Inside our model airplane's fuselage, the front end of the tail boom needs a mount. The boom is a square carbon tube, 10 mm outside and 8.5 inside. Take its axis and front end as the datum.

With full elevator in a dive the tube's end pushes up or down with about 110 N. The fuselage around it is a thin shell. From 9 mm ahead of the tube's front end to 3 mm behind it, a frame thickens that shell to 1.7 mm and carries the load up to the wing; its inside is about 51 mm wide 16 mm above the axis, and about 41 mm wide 9.5 mm below it. A servo lead comes out of the tube and must pass forward.

A removable equipment tray slides in from the front. Its top face lies 9.5 mm below the axis and it ends 2 mm behind the tube's front end. Your piece must keep that end from lifting. The speed controller just ahead warms the air. Quantity: 60 a year.

The 110 N acts in the plane of a cross wall, so a plate only 2 mm thick will do. Its two side edges follow the fuselage's inside with 0.08 mm of play and are glued there, which spreads the load through the frame into the thin shell. I choose PETG because it stays firm in warm air that would soften PLA.

Behind the plate a square socket grips the tube over 8 mm. The pressure there is 110 / (10 × 8) = 1.4 MPa. The bore is 10.1 mm with a lead-in. At the plate it narrows to 8.5 mm, so that the tube has a stop and the lead still passes.

The plate's lower edge lies 0.3 mm above the tray and holds it down. Two 11 mm holes flank the socket. The piece prints on its front face with the bore upright, without support.

CAD program (CadQuery, mm):

```python
"""Boom bulkhead. Holds the boom's front end, and the board tray's rear end down.

The origin is the airplane's: y runs aft from the nose and z up from the belly.
The boom's axis lies at x = 0, z = 21.5, and its front end at y = 305.
"""

import math
import cadquery as cq

POD_WALL = 0.8  # two beads
END_RIB = 1.7
LEAD_IN = 0.4  # chamfer at the mouth of a bore
POD_ROWS = [(0, 1.5, 28.5, 30, 31.5, 2, 2), (5, 6, 21, 30, 38, 2, 2), (14, 12.5, 12, 29, 49, 2, 2.3), (30, 20, 4, 29, 62, 2, 2.5),
            (55, 27, 1, 32, 75, 2.1, 2.7), (90, 32, 0, 37, 89, 2.2, 2.8), (125, 34, 0, 42, 95, 2.4, 2.8), (160, 34, 0, 44, 98, 2.8, 2.8),
            (190, 34, 0, 45, 98, 3.2, 2.8), (225, 33, 0, 44, 95, 3.2, 2.8), (270, 31, 0, 42, 88, 3, 2.8), (320, 25, 3, 37, 81, 2.6, 2.7),
            (350, 20, 6, 31, 68, 2.4, 2.7), (375, 15, 9, 26, 48, 2.4, 2.7), (403, 11.2, 10.6, 22, 31.5, 2.8, 2.9), (425, 9.5, 11.5, 21.5, 31.2, 3.2, 3.2)]
BOOM_Z = 21.5
POD_JOINT = 375
BOOM_SIDE, BOOM_BORE, BOOM_PLAY, BOOM_Y = 10, 8.5, 0.1, (305, 680)  # a square tube: its flats set the tail level with the wing
FRAME_Y = (BOOM_Y[0] - 9, BOOM_Y[0] + 3)
KEEL_TOP = 10
PLY = 2
FLOOR_Z = KEEL_TOP + PLY


def smooth(rows, count):
    """Rows at even steps, on curves that pass through the given ones and never overshoot them."""
    steps = [math.hypot(b[0] - a[0], max(abs(v - u) for u, v in zip(a[1:], b[1:]))) for a, b in zip(rows, rows[1:])]
    rates = [[(v - u) / h for u, v in zip(a, b)] for a, b, h in zip(rows, rows[1:], steps)]
    slopes = [rates[0], *([2 * p * q / (p + q) if p * q > 0 else 0 for p, q in zip(a, b)] for a, b in zip(rates, rates[1:])), rates[-1]]
    out = []
    for i in range(count):
        s, k = i * sum(steps) / (count - 1), 0
        while k < len(steps) - 1 and s > steps[k]:
            s, k = s - steps[k], k + 1
        t, h = s / steps[k], steps[k]
        out.append(tuple((1 + 2 * t) * (1 - t) ** 2 * a + t * (1 - t) ** 2 * h * p + t * t * (3 - 2 * t) * b + t * t * (t - 1) * h * q
                         for a, b, p, q in zip(rows[k], rows[k + 1], slopes[k], slopes[k + 1])))
    return out


def between(rows, at):
    """The row at a place between the given ones."""
    k = min(max(sum(r[0] <= at for r in rows), 1), len(rows) - 1)
    t = (at - rows[k - 1][0]) / (rows[k][0] - rows[k - 1][0])
    return tuple(a + (b - a) * t for a, b in zip(rows[k - 1], rows[k]))


def hoop(y, half, bottom, mid, top, above, below):
    """The egg-shaped outline of the pod across y."""
    fine = []
    for k in range(201):
        s, c = math.sin(math.pi * k / 200), -math.cos(math.pi * k / 200)
        high, power = (top - mid, above) if c > 0 else (bottom - mid, below)
        fine.append(cq.Vector(half * abs(s) ** (2 / power), y, mid + high * abs(c) ** (2 / power)))
    run = [0]
    for a, b in zip(fine, fine[1:]):
        run.append(run[-1] + (b - a).Length)
    side = []
    for k in range(1, 12):
        s = run[-1] * k / 12
        i = sum(r <= s for r in run) - 1
        side.append(fine[i] + (fine[i + 1] - fine[i]) * ((s - run[i]) / (run[i + 1] - run[i])))
    points = [cq.Vector(0, y, bottom), *side, cq.Vector(0, y, top), *(cq.Vector(-p.x, y, p.z) for p in side[::-1])]
    edge = cq.Edge.makeSpline([*points, points[0]], tangents=[cq.Vector(run[-1] / 12, 0, 0)] * 2, parameters=list(range(25)), scale=False)
    return cq.Wire.assembleEdges([edge])


def inset(rows, wall):
    """Rows of the room that leaves a wall inside a body."""
    out = []
    for k, (y, half, bottom, mid, top, *full) in enumerate(rows):
        a, b = rows[max(k - 1, 0)], rows[min(k + 1, len(rows) - 1)]
        step = [wall * math.hypot(1, (b[i] - a[i]) / (b[0] - a[0])) for i in (1, 2, 4)]
        out.append((y, half - step[0], bottom + step[1], mid, top - step[2], *full))
    return [r for r in out if r[1] > 1.2 and r[3] - r[2] > 1.2 and r[4] - r[3] > 1.2]


def pod_rows(wall):
    rows = [row for k, row in enumerate(smooth(POD_ROWS, 87)) if k % 2 == 0 or row[0] > POD_JOINT]  # closer where the back sweeps down to the boom
    return inset(rows, wall)


def boom_bore(y0, y1, side=BOOM_SIDE + BOOM_PLAY):
    return cq.Workplane(origin=(0, y0, BOOM_Z)).box(side, y1 - y0, side, centered=(True, False, True))


def boom_mouth(y):
    """The lead-in of the boom's square bore, which begins at y and runs forward."""
    side = BOOM_SIDE + BOOM_PLAY
    wide, narrow = side + 2 * (LEAD_IN + 0.3), side - 0.2
    return (
        cq.Workplane("XZ", origin=(0, y + 0.3, BOOM_Z))
        .rect(wide, wide)
        .workplane(offset=LEAD_IN + 0.4)
        .rect(narrow, narrow)
        .loft(ruled=True)
    )


def frame_room(play=0.0):
    """The opening in the frame that carries the boom's bulkhead up to the wing"""
    y0, y1 = FRAME_Y
    rows = [between(pod_rows(wall), y) for y, wall in ((y0 - 0.1, POD_WALL / 2), (y0 + 3, END_RIB + play), (y1 + 0.1, END_RIB + play))]
    return cq.Solid.makeLoft([hoop(*r) for r in rows], True)


y = BOOM_Y[0]
bulkhead = (
    cq.Workplane(origin=(0, y - 2, FLOOR_Z + 0.3))
    .box(100, 2, 38 - FLOOR_Z - 0.3, centered=(True, False, False))
    .intersect(cq.Workplane(obj=frame_room(0.08)))
    .union(boom_bore(y - 1, y + 8, BOOM_SIDE + 4))
    .cut(boom_bore(y, y + 9))
    .cut(boom_mouth(y + 8))
    .cut(boom_bore(y - 3, y + 1, BOOM_BORE))
    .copyWorkplane(cq.Workplane("XZ", origin=(0, y - 2, 27)))
    .pushPoints([(-15, 0), (15, 0)])
    .hole(11)
)

result = bulkhead
```
